Needed: a support for the idler shaft at the far end of a belt drive, on top of a sliding plate. Datum: the plate's top face, with x and y as given.

- Shaft axis: along x at y = −196, 39 mm up.
- Two flanged bearings, 6 × 13 × 5 mm, flange 1.1 mm, carry the shaft. The 16 mm pulley sits on its free end from x = 183 to 199, with the belt's middle at x = 194.
- Belt pull: 66 N toward +y, constant; the shaft turns at up to 225 rpm.
- The plate has M4 threads at (182, −210) and (225, −210) and a 4 mm pin at (200, −200).
- Room: x from 170 to 250, y from −218 to −181, and 55 mm of height under a passing table.
- Clean, dry air. 20 a year.

The pulley hangs beside its bearings, so their alignment comes first. Both seats are one reamed bore of 12.99 mm through 25 mm of block, with a lead-in at each end. The bearing centres are 22.2 mm apart and the belt runs 15.3 mm outside the nearer one, which carries 66 × 37.5 / 22.2 = 111 N.

The block is milled from 6061-T6 and anodised. It is L-shaped: a 52 mm tall part holds the bore, and a 25 mm high foot runs on under the pulley to x = 172, with 6 mm of clearance. The foot puts the belt line between the two screws, so the pull does not swing the block about one of them.

Tipping is small: 66 × 39 / 24 = 107 N, shared by two M4 screws. Deep counterbores let ordinary screw lengths reach the plate. The pin fixes the position but not the angle: the 4.5 mm screw holes let the block turn about it by 0.5° either way, so the shaft is set square to the belt before the screws are tightened.

The model, in CadQuery:

```python
"""X idler block."""

import cadquery as cq

lead_in = 0.4
easy = 0.02
floor_t = 7
wall_h = 98
deck_t = 10
deck_z = floor_t + wall_h
guide_h = 13
seat_depth = 1
saddle_t = 10
saddle_step_x = 233
saddle_z = deck_z + deck_t + guide_h - seat_depth
saddle_top = saddle_z + saddle_t
bearing_d = 13
bearing_seat = bearing_d - 0.01  # N7
idler_t = 25
x_axis_z = 176
x_idler_y = -196
x_idler_block_x, x_idler_block_y, x_idler_block_h = (172, saddle_step_x), (-217, -186), (25, 52)
CLEAR = {3: 3.4, 4: 4.5, 5: 5.5, 8: 9}
COUNTERBORE = {3: 6, 4: 7.5, 8: 18}

x_idler_bore = (x_idler_y, x_axis_z - saddle_top)
x_idler_screws = [
    ((182, -210, x_idler_block_h[0]), 12),
    ((225, -210, x_idler_block_h[1]), 14),
]
x_idler_dowel, dowel_d, dowel_depth = (200, -200), 4, 8

(x0, x1), (y0, y1), (low, high) = x_idler_block_x, x_idler_block_y, x_idler_block_h
block = (
    cq.Workplane("XZ", origin=(0, y1, 0))
    .polyline([(x0, 0), (x1, 0), (x1, high), (x1 - idler_t, high), (x1 - idler_t, low), (x0, low)])
    .close()
    .extrude(y1 - y0)
)

# bearing bore, with a lead-in at both ends
block = (
    block.copyWorkplane(cq.Workplane("YZ", origin=(x1, 0, 0)))
    .pushPoints([x_idler_bore])
    .hole(bearing_seat)
    .edges(cq.selectors.RadiusNthSelector(-1))
    .chamfer(lead_in)
)

for (x, y, z), sink in x_idler_screws:
    block = (
        block.copyWorkplane(cq.Workplane("XY", origin=(0, 0, z)))
        .pushPoints([(x, y)])
        .cboreHole(CLEAR[4], COUNTERBORE[4], sink)
    )

# blind dowel hole in the underside: reamed, over a deeper pilot
block = (
    block.copyWorkplane(cq.Workplane("XY"))
    .pushPoints([x_idler_dowel])
    .circle((dowel_d + easy) / 2)
    .cutBlind(dowel_depth)
    .copyWorkplane(cq.Workplane("XY"))
    .pushPoints([x_idler_dowel])
    .circle(dowel_d / 2 - 0.1)
    .cutBlind(dowel_depth + 0.6)
    .faces("<Z")
    .edges(cq.selectors.RadiusNthSelector(0))
    .chamfer(lead_in)
)

result = block
```
